An energy chain follows a robot's carriage along a floor track, and needs a channel that guides it. Four pieces stand end to end at 2,450 mm pitch.

Positions are from the piece's middle, x along the track:

- The chain is 96 mm wide and 44 high. Its upper run glides on the lower at up to 1.5 m/s, and both must be guided.
- In two of the four no lower run lies under the upper one. There it glides on two steel strips, 20 mm wide and 4 thick, which are welded inside along the walls with their tops 46 above the underside.
- Room across the track: 109 mm, between the track's feet and the pallet guides.
- In one of the four the chain's fixed end is held by two M6 screws at x = −1,177.5, 22 mm either side of the middle.
- In another, ten lines enter through the track-side wall, centred on x = 1,105, in a band 78 mm wide and 9 to 39 above the underside. They then bend toward +x.
- Nothing may catch the chain.
- It is hung from outside, every 540 mm. 240 a year.

A U-section folded from 2 mm S235 sheet gives a smooth floor and two walls from one blank. It is 104 mm wide outside, so the chain has 2 mm of play each side and the piece still fits the 109 mm gap. The 90 mm height leaves 88 inside, exactly two runs of chain. The length is 2,448, which leaves 2 mm between neighbours.

Both special features are cut in every piece, so there is only one part to make, and any piece fits any place until the strips are welded into two of them; the lower run doesn't pass under those. Two 8.7 mm holes take M6 clinch nuts, pressed in from below so that nothing stands up inside. The cable window runs from x = 1,063 to 1,167 and is 41 high. It reaches farther on the +x side, where the lines bend, and takes in the folded corner, so no sill is left to chafe them.

Hangers are welded to the outer face of the wall. The strips in two of the pieces are welded in after folding, and pass 1 mm above the window.

CAD program (build123d, mm):

```python
"""Trough."""

import math
from collections import namedtuple
from build123d import *

PX = (1, 0, 0)
PY = (0, 1, 0)
NY = (0, -1, 0)
PZ = (0, 0, 1)
COUNTERBORE = {3: 6.5, 4: 8, 5: 10, 6: 11, 8: 15, 10: 18, 12: 20, 16: 26, 20: 33}
ON_TOP, BELOW = (Align.CENTER, Align.CENTER, Align.MIN), (Align.CENTER, Align.CENTER, Align.MAX)
Holes = namedtuple("Holes", "at out d depth kind size sink pitch through", defaults=(False,))
Seat = namedtuple("Seat", "at out d depth lead", defaults=(0,))
Pad = namedtuple("Pad", "at out corners stock", defaults=(12,))
Window = namedtuple("Window", "at out corners depth")
Rebate = namedtuple("Rebate", "at out inner d depth")


def drilled(at, out, d, depth):
    return Holes(at, out, d, depth, "drill", 0, 0, 0)


def polar(radius, angle):
    return radius * math.cos(math.radians(angle)), radius * math.sin(math.radians(angle))


def across(at, out):
    """The plane through at, square to an axis; sketches on it are in (x, y), (x, z) or (y, z)."""
    return Plane(at, *((PX, PZ) if out[2] else (PX, NY) if out[1] else (PY, PX)))


def spots(at, out, places):
    return [tuple(across(at, out).from_local_coords(p)) for p in places]


def oblong(u0, u1, v0, v1, r):
    """The corner circles of a rounded rectangle."""
    return [(u0 + r, v0 + r, r), (u1 - r, v0 + r, r), (u1 - r, v1 - r, r), (u0 + r, v1 - r, r)]


def hull(corners, grow=0):
    """The face inside a band laid anticlockwise round the circles (u, v, radius)."""
    circles = [(Vector(u, v), r + grow) for u, v, r in corners]
    if len(circles) == 1:
        return Face(Wire.make_circle(circles[0][1], Plane(circles[0][0])))
    pairs = list(zip(circles, circles[1:] + circles[:1]))
    normals = [math.degrees(math.atan2((q - p).Y, (q - p).X) - math.acos((r - s) / (q - p).length)) for (p, r), (q, s) in pairs]
    edges = []
    for k, ((p, r), (q, s)) in enumerate(pairs):
        wrap = (normals[k] - normals[k - 1]) % 360
        edges.append(Edge.make_three_point_arc(*(p + Vector(polar(r, normals[k] - wrap * part)) for part in (1, 0.5, 0))))
        edges.append(Edge.make_line(p + Vector(polar(r, normals[k])), q + Vector(polar(s, normals[k]))))
    return Face(Wire(edges))


def broken(outline):
    """The outline with each corner (u, v, chamfer) broken."""
    points = []
    for k, (u, v, *size) in enumerate(outline):
        if size and size[0]:
            for a, b, *_ in (outline[k - 1], outline[(k + 1) % len(outline)]):
                part = size[0] / math.hypot(a - u, b - v)
                points.append((u + (a - u) * part, v + (b - v) * part))
        else:
            points.append((u, v))
    return points


def polygon(outline):
    return Face(Wire.make_polygon(broken(outline)))


def turn(outline, at=(0, 0, 0), out=PZ, mode=Mode.ADD):
    """Revolves an outline of (radius, height) about the axis out."""
    plane = Plane(at, z_dir=out)
    revolve(Plane(at, plane.x_dir, -plane.y_dir) * polygon(outline), Axis(at, out), mode=mode)


def sleeve(bore, outside, z0, z1, lead=0):
    """The outline of a plain ring."""
    return [(bore / 2, z0, lead), (outside / 2, z0, lead), (outside / 2, z1, lead), (bore / 2, z1, lead)]


def prism(face, at, out, length, mode=Mode.ADD):
    extrude(across(at, out) * face, length, dir=out, mode=mode)


def block(x0, x1, y0, y1, z0, z1, mode=Mode.ADD):
    prism(polygon([(x0, y0), (x1, y0), (x1, y1), (x0, y1)]), (0, 0, z0), PZ, z1 - z0, mode)


def machine(features):
    """Cuts faces, windows, seats and holes into the part that is being built."""
    for f in features:
        if isinstance(f, Pad):
            prism(hull(f.corners), f.at, f.out, f.stock, Mode.SUBTRACT)
        elif isinstance(f, Window):
            prism(hull(f.corners), f.at, f.out, -f.depth, Mode.SUBTRACT)
        elif isinstance(f, Rebate):
            turn(sleeve(f.inner, f.d, -f.depth, 0), f.at, f.out, Mode.SUBTRACT)
        elif isinstance(f, Seat):
            r = f.d / 2
            turn([(0, 0), *([(r + f.lead, 0), (r, -f.lead)] if f.lead else [(r, 0)]), (r, -f.depth), (0, -f.depth)], f.at, f.out, Mode.SUBTRACT)
        else:
            with Locations(*(Plane(p, z_dir=f.out) for p in f.at)):
                Cylinder(f.d / 2, f.depth + 3 * f.pitch, align=BELOW, mode=Mode.SUBTRACT)
                if f.kind == "tap":
                    Cylinder(f.size / 2, f.depth, align=BELOW, mode=Mode.SUBTRACT)
                if f.sink:
                    Cylinder(COUNTERBORE[f.size] / 2, f.sink, align=ON_TOP, mode=Mode.SUBTRACT)


MODULE = 2450
GAUGE = 610
LUG_Y = (GAUGE / 2 - 35, 436)
CHAIN_Y = 488
CHAIN_H = 44
CHAIN_TONGUE = 45
CHAIN_FEED = 190
CHAIN_BOLTS = [(-CHAIN_TONGUE / 2, y) for y in (-22, 22)]
TROUGH_LONG, TROUGH_W, TROUGH_H, TROUGH_T, TROUGH_R = MODULE - 2, 2 * (CHAIN_Y - LUG_Y[1]), 2 * CHAIN_H + 2, 2, 3
TROUGH_X = 120  # off its module's middle, so that the chain's bend stays in it
CLINCH_NUT = (11, 4, 8.7, 0.9)  # M6: body, its height, shank, its length
TROUGH_BOLTS = drilled(spots((CHAIN_FEED - MODULE / 2 - TROUGH_X, 0, TROUGH_T), PZ, CHAIN_BOLTS), PZ, CLINCH_NUT[2], TROUGH_T)
FEED_WINDOW, FEED_WINDOW_H, FEED_WINDOW_IN = [MODULE / 2 - TROUGH_X + x for x in (-42, 62)], 41, TROUGH_T + TROUGH_R + 1  # the feed box's cables come in by it

half = TROUGH_W / 2
shell = oblong(-half, half, 0, 2 * TROUGH_H, TROUGH_R + TROUGH_T)
with BuildPart() as trough:
    prism(hull(shell) - hull(shell, -TROUGH_T), (-TROUGH_LONG / 2, 0, 0), PX, TROUGH_LONG)
    block(-TROUGH_LONG, TROUGH_LONG, -TROUGH_W, TROUGH_W, TROUGH_H, 3 * TROUGH_H, Mode.SUBTRACT)
    block(*FEED_WINDOW, -half, FEED_WINDOW_IN - half, 0, FEED_WINDOW_H, Mode.SUBTRACT)
    machine([TROUGH_BOLTS])

result = trough.part
```
